This cover closes the left side of a toy gearbox whose gears must stay visible. From the long axle at the seam (x to the nose, y up, z outward, mm) it carries 2 mm shafts at 9.6/0 and 0/9.6 and a hexagon axle, 2 mm over corners, at 14.5/8.2, all ending at z 9. A 2 mm drill shaft lies along x at y 8.2 in the seam, and its 5.6 mm coupling leaves through the nose at x 38. A 4.4 mm crank journal turns at 0/0, its flange from z 10.7; the leg's 4.4 mm hip pin at 12.3/13.7 takes 15 N, 11 mm outboard, or 40 N, 4.5 mm outboard. Gear faces run at z 0, 3 and 6, and the hub of a crown gear on the hexagon axle ends at 6.7; the motor's face lies at 4, and the motor pinion at −5.5/16.9 ends at 8.3. A shoulder needs a 4.2 mm peg at 21.7/16.4 to z 20, and an ankle link a 2.6 mm pin at 20.2/9.8 to z 14.5. The toy's face puts a 2 mm pin in at 32/15.2 and hooks into the nose's upper chamfer; a small claw is pressed into a clip at 22/−7.2. The kit's three other builds need 4.2 mm pegs at 0.6/16.8 to z 18.5 and at 29.2/0 to z 20, clips for a tail's 2.5 mm posts at −13.1/14 and −11.9/1.4, and a lug with a 2.4 mm bore at −3.5/24.2 for a lower jaw. The other half brings 2 mm dowels at 22/−2.3 and 8.6/19, and three latch loops. Yearly need: 100,000.

The gears must show and the hip is loaded sideways, so I mould the cover in clear polycarbonate, 1.2 mm thick. Its side face lies at z 10.5, 0.2 mm short of the crank's flange. Each cross shaft stands in a blind boss with its floor at z 9.2, which leaves 0.2 mm of float at this end.

The crank runs in a 4.55 mm bore, 3.6 mm long. The hip's 40 N at 4.5 mm makes 180 N·mm, more than the 165 N·mm of 15 N at 11 mm, so a collar lengthens the hip's bore to 5.2 mm. With the 4.5 mm taken from the bore's mouth, the pin then pushes with 35 N on the inner end and 75 N on the mouth.

Ribs and a boss end 0.2 mm from the gear faces and keep each gear in its plane. The hexagon axle's boss ends 0.1 mm from the crown gear's hub and keeps that gear in mesh. A post stops 0.4 mm from the motor pinion, so the pinion can't walk off. Half-round cradles hold the drill shaft when the halves close. Two sockets take the dowels, and three barbs, 0.7 mm proud of the wall, catch the loops.

CAD program (build123d, mm):

```python
"""Case left. The cover."""

import functools
import math
from build123d import *

WALL = 1.2
DRAFT = 1  # degrees
FINE_DRAFT = 0.6  # on ribs, bosses and teeth
PLAY = 0.3  # running fits, on the diameter
CLOSE_PLAY = 0.2  # those of the hip, the hexagon axle and the drill shaft
GEAR_PLAY = 0.15  # those of the gear train
SLIP = 0.1  # pegs and seats that only locate
FLOAT = 0.2  # end float
LEAD = 0.3  # lead-in chamfers
LAND = 2.9  # the parallel length of a peg or socket; the rest is drafted
EDGE = 0.6  # rounding of inside corners
PEG_D, PEG_CORE = 4.2, 2  # the kit's common peg
DOWEL_D = 2
BOSS_D = 4.6
BARB_WIDTH = 1.4
SPLIT = 1.2
MODULE = 0.4
DRILL_TOOTH = (0.4, 0.9, 1.05)
MOTOR_TEETH, PINION_TEETH, GEAR_TEETH = 8, 10, 38
CROWN_MODULE = 0.5
DRILL_TEETH = 8
GEAR_WIDTH = 1.5
STAGE_RISE = 3
SHAFT_D = 2
SHAFT_LENGTH = 18
MOTOR_FRONT = 4
MOTOR_SHAFT_LENGTH = 4.3
CROWN_DISC = 1.3
CROWN_HUB = 2.5
DRILL_PINION_WIDTH, DRILL_START = 4, 18.8
COUPLING_D = 5.6
COUPLING_STATIONS = (33, 35.5, 36.6, 38, 43)  # hub, flange from and to, floor of the socket, mouth


def polar(radius, angle, centre=(0, 0)):
    return (centre[0] + radius * math.cos(math.radians(angle)), centre[1] + radius * math.sin(math.radians(angle)))


def bearing_to(a, b):
    return math.degrees(math.atan2(b[1] - a[1], b[0] - a[0]))


STAGE = MODULE * (GEAR_TEETH + PINION_TEETH) / 2
LONG_AT = (0, 0)
CENTRAL_AT = polar(STAGE, 0)
FIRST_AT = polar(STAGE, 90)
SHORT_BEARING, MOTOR_BEARING = 59, 127
SHORT_AT = polar(STAGE, SHORT_BEARING, CENTRAL_AT)
MOTOR_AT = polar(MODULE * (GEAR_TEETH + MOTOR_TEETH) / 2, MOTOR_BEARING, FIRST_AT)
AXLE_GEAR_Z = -4.5
CENTRAL_Z, SECOND_Z, FIRST_Z = (AXLE_GEAR_Z + k * STAGE_RISE for k in (1, 2, 3))  # undersides of the gears at CENTRAL_AT, LONG_AT and FIRST_AT
CROWN_Z = CROWN_MODULE * (DRILL_TEETH / 2 + DRILL_TOOTH[0] + 1.35)  # underside of the crown's disc
CASE_HALF, NOSE_HALF, CASE_CHAMFER = 10.5, 6.4, 0.9
CASE_OUTLINE = [(-10.8, 22), (-12, 20.5), (-9.7, -4.2), (-4.2, -9.7), (13.4, -9.7), (17.8, -5.3), (32.7, -5.3), (32.7, 11), (21, 18.2), (11.2, 22)]
NOSE_OUTLINE = [(21, 18.1), (21, -2.4), (32.7, -2.4), (38, 1.4), (38, 14.7), (34.4, 18.1)]
HIP_RISE, HIP_ANGLE = 18.4, 48  # the hip bore, from the long axle
HIP_AT = polar(HIP_RISE, HIP_ANGLE)
JOURNAL_D, COLLAR_D, COLLAR_Z, HIP_COLLAR_TOP = 4.4, 7, 6.9, 12.1
CRANK_FIELD, FIELD_CORNER, FIELD_DEPTH = 10.2, 9.5, 0.1  # the sunk field behind the crank, which leaves a thrust ring round the bore
CASE_FLOOR = CASE_HALF - FIELD_DEPTH - WALL
PIP_D = 2
LEFT_PIP_AT = (7.7, -6.6)
SIDE_RIB, SIDE_RIB_TOP = ((17.5, 13.8), WALL, 4.4), 11.5
ROD_AT, ROD_END, ROD_SLOT = (21.7, 16.4), 20, (1.2, 2)  # the shoulder's peg, and the width and depth of its slot
CHEST_PEG_AT, CHEST_PEG_END, CHEST_PAD, PAD_TOP = (0.6, 16.8), 18.5, (6.6, 9.2), 12.1
NOSE_PEG_AT, NOSE_PEG_END, NOSE_PAD_AT, NOSE_PAD = (29.2, 0), 20, (28, 0.4), (8.2, 9.8)
PEG_NIB, PEG_SLOT = 0.15, 4.6  # the chest and nose pegs hold the links of the other builds: height of the nibs, depth of the slot
NOSE_BORE_AT = (32, 15.2)
FACE_HOOK, FACE_NOTCH = (2.2, 2.2), 2.2  # the face's hook: width at the barb, thickness at the root; the height of its notch in the nose's rim
LUG_AT, LUG_D, LUG_BORE, LUG_HALF = (-3.5, 24.2), 4.8, 2.4, 4
PINION_CAP_AT, PINION_CAP, PINION_CAP_TOP = (-6.4, 16.3), (5.4, 8.4), 14.2
CLIP_SEAT, CLIP_WALL, CLIP_THROAT, CLIP_REACH = 2.6, 1.2, 2.1, 2
TAIL_CLIPS = [((-13.1, 14), 185, 5.5, 8.5), ((-11.9, 1.4), 185, 0, 2.8)]  # seat, the way it opens, from, to
CLAW_CLIP = ((22, -7.2), 270, 0, 3)
CASE_DOWELS = [(22, -2.3), (8.6, 19)]
LATCHES = [((4, -9.7), 270), ((16, 20.1), 69), ((28, 18.1), 90)]  # on the outside of the wall, and the way it faces
LATCH_WINDOW = 2.2
LATCH_CATCH = 5
LATCH_BARB = 0.7
CRADLES = [DRILL_START + DRILL_PINION_WIDTH + 2 * FLOAT, COUPLING_STATIONS[0] - FLOAT - WALL]  # walls that carry the drill shaft
CRADLE_WIDTH = 6.4
FINGER = ((2.2, 0), 1.8, 1.3)
CENTRAL_FINGER = -45
KEEPER, KEEPER_ANGLE = ((3.25, 0), 1.7, 2), -100  # the rib that keeps the gear on the long axle in its plane
MOTOR_STOP, PINION_STOP_D = ((0, 3.4), WALL, 1.8), 2.2  # the cover's rib over the motor and its post over the pinion
NOSE_BORE_DEPTH = 4
LEG_Z = (12.3, 14.4)
LINK_AT = (8.5, 2.4)  # the ankle link's pin, behind and above the hip when the robot stands, with the gearbox turned by LEAN
LINK_PIN_D = 2.6
LINK_COLLAR_D = 4
FACE_HALF = 14
LEAN = 90 - HIP_ANGLE


def outline(points, radius=0, wall=0):
    """A closed sketch, or what a wall leaves inside it. A third number at a point bows the edge that leaves it by that sagitta."""
    with BuildSketch() as sketch:
        with BuildLine():
            for a, b in zip(points, [*points[1:], points[0]]):
                SagittaArc(a[:2], b[:2], a[2]) if len(a) > 2 else Line(a, b[:2])
        make_face()
        if wall:
            offset(amount=-wall, kind=Kind.INTERSECTION)
        if radius:
            fillet(sketch.vertices(), radius)
    return sketch.sketch


def inset(shape, by=WALL):
    with BuildSketch() as sketch:
        add(shape)
        offset(amount=-by, kind=Kind.INTERSECTION)
    return sketch.sketch


def oblong(at, width, height, radius=0, angle=0):
    with BuildSketch() as sketch:
        with Locations(at):
            RectangleRounded(width, height, radius, rotation=angle) if radius else Rectangle(width, height, rotation=angle)
    return sketch.sketch


def prism(shape, z0, z1, angle=DRAFT, mode=Mode.ADD):
    """The sketch at z0, narrowing toward z1 by the draft angle."""
    root = Plane((0, 0, z0), z_dir=(0, 0, z1 - z0))
    with BuildPart() as feature:
        extrude(Plane.XY.offset(z0) * shape, abs(z1 - z0), dir=root.z_dir)
        if angle:
            draft([face for face in feature.faces() if abs(face.normal_at().Z) < 0.5], root, angle)
    add(feature.part, mode=mode)


def hollow(shape, z0, z1):
    """Takes out a room with round corners, from z0 up to its floor."""
    with BuildPart() as room:
        prism(shape, z0, z1)
        fillet(room.edges().filter_by(lambda e: e.center().Z > z0 + EDGE), EDGE)
    add(room.part, mode=Mode.SUBTRACT)


def boss(at, d, z0, z1, draft=FINE_DRAFT, tip=0, mouth=0, land=0, mode=Mode.ADD):
    """A round boss, d across at z0 and narrowing toward z1. tip: a chamfer at z1; mouth: a flare at z0; land: a parallel length at z0."""
    way, length = math.copysign(1, z1 - z0), abs(z1 - z0)
    drafted = length > land + tip + 0.1
    end = d / 2 - (length - land) * math.tan(math.radians(draft if drafted else 0))
    root = [(d / 2 + mouth, z0), (d / 2, z0 + way * mouth)] if mouth else [(d / 2, z0)]
    if land and drafted:
        root.append((d / 2, z0 + way * land))
    top = [(end, z1 - way * tip), (end - tip, z1)] if tip else [(end, z1)]
    return revolve(Pos(*at) * (Plane.XZ * outline([(0, z0), *root, *top, (0, z1)])), Axis((*at, 0), (0, 0, 1)), mode=mode)


def peg(at, d, z0, z1):
    """A pin with a parallel land at its root, and a lead-in."""
    boss(at, d, z0, z1, tip=LEAD, land=LAND)


def socket(at, d, z0, z1, land=LAND):
    """A hole with a parallel land, entered at z0."""
    boss(at, d, z0, z1, mouth=LEAD, land=land, mode=Mode.SUBTRACT)


def bore(at, d, z0, z1, draft=0, mouth=LEAD):
    """A hole that is entered at z0."""
    boss(at, d, z0, z1, draft=draft, mouth=mouth, mode=Mode.SUBTRACT)


def placed(shape, at, angle):
    return Pos(*at) * Rot(0, 0, angle) * shape


def clip(at, angle, z0, z1):
    """Two prongs round a seat."""
    with BuildSketch() as prongs:
        add(oblong((-0.3, 0), 2 * CLIP_REACH + 0.6, CLIP_SEAT + 2 * CLIP_WALL, 0.6))
        add(oblong((CLIP_REACH, 0), 2 * CLIP_REACH, CLIP_THROAT), mode=Mode.SUBTRACT)
    prism(placed(prongs.sketch, at, angle), z0, z1, FINE_DRAFT)
    bore(at, CLIP_SEAT, z1, z0)


def link_peg(at, end):
    """A slotted peg with two nibs, low enough to strip from the mould."""
    with BuildPart() as nibs:
        for tip in (end - 2 * EDGE - PEG_NIB - LEAD, end):
            boss(at, PEG_D + 2 * PEG_NIB, end - 2 * EDGE, tip, 25)
        prism(oblong(at, BARB_WIDTH, 2 * PEG_D), PAD_TOP, end, 0, Mode.INTERSECT)
    boss(at, PEG_D, PAD_TOP, end, tip=LEAD)
    add(nibs.part)
    prism(oblong(at, PEG_D + 1, SPLIT), end, end - PEG_SLOT, FINE_DRAFT, Mode.SUBTRACT)
    bore(at, PEG_CORE - LEAD, end, PAD_TOP + 0.4, FINE_DRAFT, 0)


def on_nose_corner(shape):
    """At the middle of the nose's upper chamfer, where the face hooks in. X points into the case."""
    a, b = NOSE_OUTLINE[-2:]
    return placed(shape, ((a[0] + b[0]) / 2, (a[1] + b[1]) / 2), bearing_to(a, b) + 90)


def face_notch():
    return on_nose_corner(oblong((WALL / 2, 0), 2 * WALL, FACE_HOOK[0] + 2 * FLOAT))


@functools.cache
def case_shell():
    """What both halves share, from the seam up."""
    chest_pad, nose_pad = oblong(CHEST_PEG_AT, *CHEST_PAD, 1.4), oblong(NOSE_PAD_AT, *NOSE_PAD, 1.4)
    with BuildPart() as case:
        prism(outline(CASE_OUTLINE), 0, CASE_HALF)
        chamfer(case.edges().group_by(Axis.Z)[-1], CASE_CHAMFER)
        with BuildSketch() as field:
            add(oblong((-CRANK_FIELD, -CRANK_FIELD), 4 * CRANK_FIELD, 4 * CRANK_FIELD, FIELD_CORNER))
            Circle(COLLAR_D / 2, mode=Mode.SUBTRACT)
        prism(field.sketch, CASE_HALF - FIELD_DEPTH, CASE_HALF, 0, Mode.SUBTRACT)
        prism(outline(NOSE_OUTLINE), 0, NOSE_HALF)
        prism(oblong(*SIDE_RIB, 0.4), CASE_HALF, SIDE_RIB_TOP)
        boss(HIP_AT, COLLAR_D, CASE_HALF, HIP_COLLAR_TOP)
        boss(ROD_AT, PEG_D + 0.4, 0, FACE_HALF - WALL)
        prism(chest_pad, CASE_FLOOR, PAD_TOP)
        prism(nose_pad, CASE_FLOOR, PAD_TOP)
        boss(LUG_AT, LUG_D, 0, LUG_HALF)
        prism(oblong((LUG_AT[0], LUG_AT[1] - LUG_D / 3), LUG_D - 0.8, LUG_D / 2), 0, LUG_HALF - 0.6)
        for seat in (*TAIL_CLIPS, CLAW_CLIP):
            clip(*seat)
        # room
        hollow(outline(CASE_OUTLINE, wall=WALL), 0, CASE_FLOOR)
        hollow(outline(NOSE_OUTLINE, wall=WALL), 0, NOSE_HALF - WALL)
        for pad in (chest_pad, nose_pad):
            prism(inset(pad), CASE_FLOOR - EDGE, PAD_TOP - WALL, mode=Mode.SUBTRACT)
        bore(LUG_AT, LUG_BORE, LUG_HALF, 0, FINE_DRAFT)
        # pegs for the shoulders, and those of the other three builds
        peg(ROD_AT, PEG_D, FACE_HALF - WALL, ROD_END)
        bore(ROD_AT, PEG_CORE, ROD_END, FACE_HALF + WALL, FINE_DRAFT, 0)
        prism(oblong(ROD_AT, PEG_D + 1, ROD_SLOT[0]), ROD_END, ROD_END - ROD_SLOT[1], FINE_DRAFT, Mode.SUBTRACT)
        link_peg(CHEST_PEG_AT, CHEST_PEG_END)
        link_peg(NOSE_PEG_AT, NOSE_PEG_END)
        link_at = placed(Pos(LINK_AT[0], HIP_RISE + LINK_AT[1]), (0, 0), -LEAN).position
        boss((link_at.X, link_at.Y), LINK_COLLAR_D, CASE_HALF, HIP_COLLAR_TOP)
        peg((link_at.X, link_at.Y), LINK_PIN_D, HIP_COLLAR_TOP, LEG_Z[1] + FLOAT / 2)
        # bearings of crank and hip, and the seats of the face's pin and hook
        for at, top, play in ((LONG_AT, CASE_HALF, GEAR_PLAY), (HIP_AT, HIP_COLLAR_TOP, CLOSE_PLAY)):
            boss(at, COLLAR_D, CASE_FLOOR, COLLAR_Z)
            bore(at, JOURNAL_D + play, top, COLLAR_Z)
        prism(face_notch(), 0, FACE_NOTCH, DRAFT, Mode.SUBTRACT)
        boss(NOSE_BORE_AT, DOWEL_D + 2 * WALL, NOSE_HALF - WALL, NOSE_HALF - NOSE_BORE_DEPTH)
        socket(NOSE_BORE_AT, DOWEL_D + SLIP, NOSE_HALF, NOSE_HALF - NOSE_BORE_DEPTH)
        # cradles of the drill shaft
        for start, root in zip(CRADLES, (CASE_FLOOR, NOSE_HALF - WALL)):
            prism(oblong((start + WALL / 2, SHORT_AT[1]), WALL, CRADLE_WIDTH), root, 0, FINE_DRAFT)
        with Locations(Plane((0, SHORT_AT[1], 0), z_dir=(1, 0, 0))):
            with Locations((0, 0, sum(CRADLES) / 2)):
                Cylinder((SHAFT_D + CLOSE_PLAY) / 2, CRADLES[1] - CRADLES[0] + 3 * WALL, mode=Mode.SUBTRACT)
            with Locations((0, 0, COUPLING_STATIONS[3])):
                Cylinder((COUPLING_D + PLAY) / 2, 3 * WALL, mode=Mode.SUBTRACT)
    return case.part


def shaft_seat(at, z, play=SLIP):
    """A blind boss for a shaft, from the floor down to z. The play is that half way up its drafted hole."""
    boss(at, BOSS_D, CASE_FLOOR, z)
    floor = SHAFT_LENGTH / 2 + FLOAT
    bore(at, SHAFT_D + play + (floor - z) * math.tan(math.radians(FINE_DRAFT)), z, floor, FINE_DRAFT)


def finger(at, angle, z, size=FINGER):
    """A rib beside a shaft; its end keeps a gear in its plane."""
    prism(placed(oblong(*size), at, angle), CASE_FLOOR, z, FINE_DRAFT)


cap = oblong(PINION_CAP_AT, *PINION_CAP, 1.8)
with BuildPart() as case:
    add(case_shell())
    boss(LEFT_PIP_AT, PIP_D, CASE_HALF - FIELD_DEPTH, CASE_HALF, draft=0)
    prism(cap, CASE_FLOOR, PINION_CAP_TOP)
    prism(inset(cap), CASE_FLOOR, PINION_CAP_TOP - WALL, mode=Mode.SUBTRACT)
    finger(CENTRAL_AT, CENTRAL_FINGER, CENTRAL_Z + GEAR_WIDTH + FLOAT)
    finger(LONG_AT, KEEPER_ANGLE, SECOND_Z + GEAR_WIDTH + FLOAT, KEEPER)
    finger(MOTOR_AT, 0, MOTOR_FRONT + FLOAT, MOTOR_STOP)
    boss(MOTOR_AT, PINION_STOP_D, PINION_CAP_TOP - WALL, MOTOR_FRONT + MOTOR_SHAFT_LENGTH + 2 * FLOAT)
    shaft_seat(CENTRAL_AT, SECOND_Z + GEAR_WIDTH + 3 * FLOAT)
    shaft_seat(FIRST_AT, FIRST_Z + GEAR_WIDTH + FLOAT)
    shaft_seat(SHORT_AT, CROWN_Z + CROWN_DISC + CROWN_HUB + SLIP, CLOSE_PLAY)
    for at in CASE_DOWELS:
        boss(at, BOSS_D, CASE_FLOOR, 0)
        socket(at, DOWEL_D + SLIP, 0, CASE_FLOOR - 2)
    for at, angle in LATCHES:
        prism(placed(oblong((0, 0), 2 * LATCH_BARB, LATCH_WINDOW - 2 * FLOAT), at, angle), 0, LATCH_CATCH - 0.15, FINE_DRAFT)

result = case.part
```
